The upper tail of a tow tractor's welded body needs a panel, 100 a year, from 448 mm above the road to the deck at 605 mm. The body's sides lean in there, from 478 to 460 mm off the centreline, and the deck's side sheets end 60 mm ahead of the tail face.

Positions are left of the centreline / above the road. A battery switch, body 52 × 52 mm with M4 studs on a 66 mm square, sits at −385 / 520. Two 22 mm panel fittings sit at 215 / 490 and 215 / 555. M8 screws at −275 and −205 / 543 hold a scanner bracket to the frame behind. Scanner leads pass at −115 / 491 in a split grommet for a 25 mm hole, hitch leads at ±68 / 530, all with 16 mm plugs on. The hitch plate, bolted to the frame, lies on the tail face there, 90 mm to each side of the centreline and up to 625 mm, and carries the hitch leads' glands. The body may sit 3.5 mm off the frame. Rain reaches it.

Because the sides lean in here and stand upright below, one panel for the whole tail would need a corner that changes direction. Ending this panel at 448 mm gives it one straight bend line per corner, which a press brake can make. It is 2 mm DC01 sheet, laser cut, bent to a 35 mm outside radius and welded in. The two wings run 60 mm forward to meet the deck's sides, so those seams lie on flat metal.

Holes for things fixed to the body are close: 22.3 mm for the two fittings, a 54 mm square window and 4.5 mm stud holes for the switch, 25 mm for the grommet. Holes for things fixed to the frame are wide. The M8 screws have 16 mm holes, 4 mm of float each way, and the bracket covers them. The hitch leads have 34 mm holes, so a 16 mm plug still passes when the body sits off centre. The hitch plate covers them against rain: with the body 3.5 mm off they reach 88.5 mm from the plate's middle, and the plate 90 mm.

The model, in build123d:

```python
"""Tail top. x: to the tractor's left, y: rearward from the front axle, z: up from the road."""

import math
from build123d import *

WHEELBASE = 980
SIDES = (1, -1)  # left, right
SKIN = 2
SKIN_R = 35
SLIT = 0.5
HALF_WIDTH = 478
WAIST_Z = 448
TAIL_Y = 1305
DECK_Z = 605
DECK_HALF = 460
TAIL_LAP = 60
PANEL_HOLE = 22.3
PLUG_WAY = 25
GROMMET_ROOM = 34
SOUNDER_AT, CAMERA_AT = (215, 490), (215, 555)
ISOLATOR_AT = (-385, 520)
ISOLATOR_BODY = (52, 52)
ISOLATOR_STUDS = (66, 66)
SCANNER_D = 100
LIDAR_FOOT = 18
SCANNER_PLUG_ROOM = 75
REAR_SCANNER_AT = (-240, 1385, 500)
SCANNER_BOLTS = 70
SCANNER_BOLT_RISE = 43
HITCH_WAY = (68, 530)
CLEAR = {3: 3.4, 4: 4.5, 5: 5.5, 6: 6.6, 8: 9, 10: 11, 12: 13.5, 16: 17.5}
FLOAT = {6: 13, 8: 16, 12: 19, 16: 24}  # holes between weldments: 3.5 to 4 of float each way
UP = (0, 0, 1)
LEFT = (1, 0, 0)
AFT = (0, 1, 0)


def through(a, b, c):
    return Plane(a, z_dir=(Vector(b) - Vector(a)).cross(Vector(c) - Vector(a)))


def at_x(x):
    return Plane((x, 0, 0), z_dir=LEFT)


def at_y(y):
    return Plane((0, y, 0), z_dir=AFT)


def at_z(z):
    return Plane((0, 0, z), z_dir=UP)


def meet(*planes):
    """The point that three planes share."""
    a, b, c = (p.z_dir for p in planes)
    u, v, w = (p.z_dir.dot(p.origin) for p in planes)
    return (b.cross(c) * u + c.cross(a) * v + a.cross(b) * w) / a.dot(b.cross(c))


def mitre(a, b, gap=0):
    """The plane that halves the crease between two faces, drawn back into the first by gap."""
    way = (b.z_dir - a.z_dir).normalized()
    return Plane(meet(a, b, Plane(a.origin, z_dir=a.z_dir.cross(b.z_dir))) - way * gap, z_dir=way)


def valley(a, b):
    """The plane, square to face a, through its hollow crease with b."""
    edge = a.z_dir.cross(b.z_dir)
    return Plane(meet(a, b, Plane(a.origin, z_dir=edge)), z_dir=edge.cross(a.z_dir))


def run_out(a, b, radius):
    """The plane, square to face a, where its rounded edge toward b begins."""
    return valley(a.offset(-radius), b.offset(-radius))


def spot(face, *planes):
    """A workplane on a face, where two other planes cross it; its x is level."""
    return Plane(meet(face, *planes), x_dir=LEFT if abs(face.z_dir.X) < 0.5 else Vector(UP).cross(face.z_dir), z_dir=face.z_dir)


DECK = at_z(DECK_Z)
TAIL = at_y(TAIL_Y)
FLANK = {s: Plane((s * HALF_WIDTH, 0, 0), z_dir=(s, 0, 0)) for s in SIDES}
SHOULDER = {s: Plane((s * HALF_WIDTH, 0, WAIST_Z), z_dir=(s * (DECK_Z - WAIST_Z), 0, HALF_WIDTH - DECK_HALF)) for s in SIDES}


def corners(face, rims):
    """The outline of a face's inner side, between planes that go round it."""
    return [meet(face.offset(-SKIN), a, b) for a, b in zip(rims[-1:] + rims, rims)]


def flange(face, to, radius, root, ends, rims):
    """A rounded edge from the line `root` on one face, and the flat beyond it."""
    land = corners(to, [run_out(to, face, radius), *rims])
    along = (root[1] - root[0]).normalized()
    axis = root[0] - face.z_dir * (radius - SKIN) - along * WHEELBASE
    arc = Edge.make_three_point_arc(*(axis + n.normalized() * (radius - SKIN) for n in (face.z_dir, face.z_dir + to.z_dir, to.z_dir)))
    curve = Face.extrude(arc, along * 3 * WHEELBASE)
    for near, far, centre, way in zip(root, (land[1], land[0]), ends, (along, -along)):
        cut = through(centre, near, far)
        curve = curve.split(cut, Keep.TOP if cut.z_dir.dot(way) > 0 else Keep.BOTTOM)
    flat = Face(Wire.make_polygon(land))
    sheet = Shell([curve, flat])
    outward = next(f for f in sheet.faces() if f.geom_type == GeomType.PLANE).normal_at().dot(to.z_dir)
    return Solid.thicken(sheet, math.copysign(SKIN, outward))


def panel(face, *rims):
    """A sheet under a face. Each rim, in order round it, is a cut edge (a plane) or a flange: (face, radius, planes round the flange)."""
    bent = [isinstance(rim, tuple) for rim in rims]
    lines = [run_out(face, *rim[:2]) if b else rim for rim, b in zip(rims, bent)]
    points, count = corners(face, lines), len(rims)
    sheet = Solid.extrude(Face(Wire.make_polygon(points)), face.z_dir * SKIN)
    for k in (k for k in range(count) if bent[k]):
        to, radius, *round_it = rims[k]
        a, b = points[k], points[(k + 1) % count]
        slits = [(b - a).normalized() * SLIT * way * bent[(k - way) % count] for way in (1, -1)]
        ends = [meet(face.offset(-radius), to.offset(-radius), lines[(k - way) % count]) + slit for way, slit in zip((1, -1), slits)]
        sheet = sheet.fuse(flange(face, to, radius, [a + slits[0], b + slits[1]], ends, round_it))
    return sheet.clean()


def at(point, way):
    return Plane(point, z_dir=way).location


def on(face, *planes):
    return spot(face, *planes).location


def grid(place, wide, high=0):
    """Two places `wide` apart, or four on a rectangle."""
    return [place * Pos(u * wide / 2, v * high / 2) for v in ((1, -1) if high else (0,)) for u in (1, -1)]


SOUNDER_ON, CAMERA_ON, ISOLATOR_ON = (on(TAIL, at_x(x), at_z(z)) for x, z in (SOUNDER_AT, CAMERA_AT, ISOLATOR_AT))
SCANNER_BOLT_AT = grid(on(TAIL, at_x(REAR_SCANNER_AT[0]), at_z(REAR_SCANNER_AT[2] + SCANNER_BOLT_RISE)), SCANNER_BOLTS)
REAR_SCANNER_WAY = on(TAIL, at_x(REAR_SCANNER_AT[0] + SCANNER_D / 2 + SCANNER_PLUG_ROOM), at_z(REAR_SCANNER_AT[2] - LIDAR_FOOT / 2))
HITCH_WAY_AT = [at((s * HITCH_WAY[0], TAIL_Y, HITCH_WAY[1]), AFT) for s in SIDES]


def drill(places, d, reach=2 * SKIN):
    """Plain holes that run `reach` to both sides of each place."""
    with Locations(*places):
        Cylinder(d / 2, 2 * reach, mode=Mode.SUBTRACT)


def window(places, size, radius, reach=2 * SKIN):
    with BuildSketch(*places) as outline:
        RectangleRounded(*size, radius)
    extrude(outline.sketch, amount=reach, both=True, mode=Mode.SUBTRACT)


wing = {s: (SHOULDER[s], SKIN_R, *[mitre(SHOULDER[s], FLANK[s]), at_y(TAIL_Y - TAIL_LAP), mitre(TAIL, DECK, SLIT / 2)][::s]) for s in SIDES}
with BuildPart() as top:
    add(panel(TAIL, at_z(WAIST_Z), wing[1], mitre(TAIL, DECK, SLIT / 2), wing[-1]))
    drill(HITCH_WAY_AT, GROMMET_ROOM)
    drill([SOUNDER_ON, CAMERA_ON], PANEL_HOLE)
    drill([REAR_SCANNER_WAY], PLUG_WAY)
    drill(SCANNER_BOLT_AT, FLOAT[8])
    window([ISOLATOR_ON], [v + 2 for v in ISOLATOR_BODY], 4)
    drill(grid(ISOLATOR_ON, *ISOLATOR_STUDS), CLEAR[4])

result = top.part
```
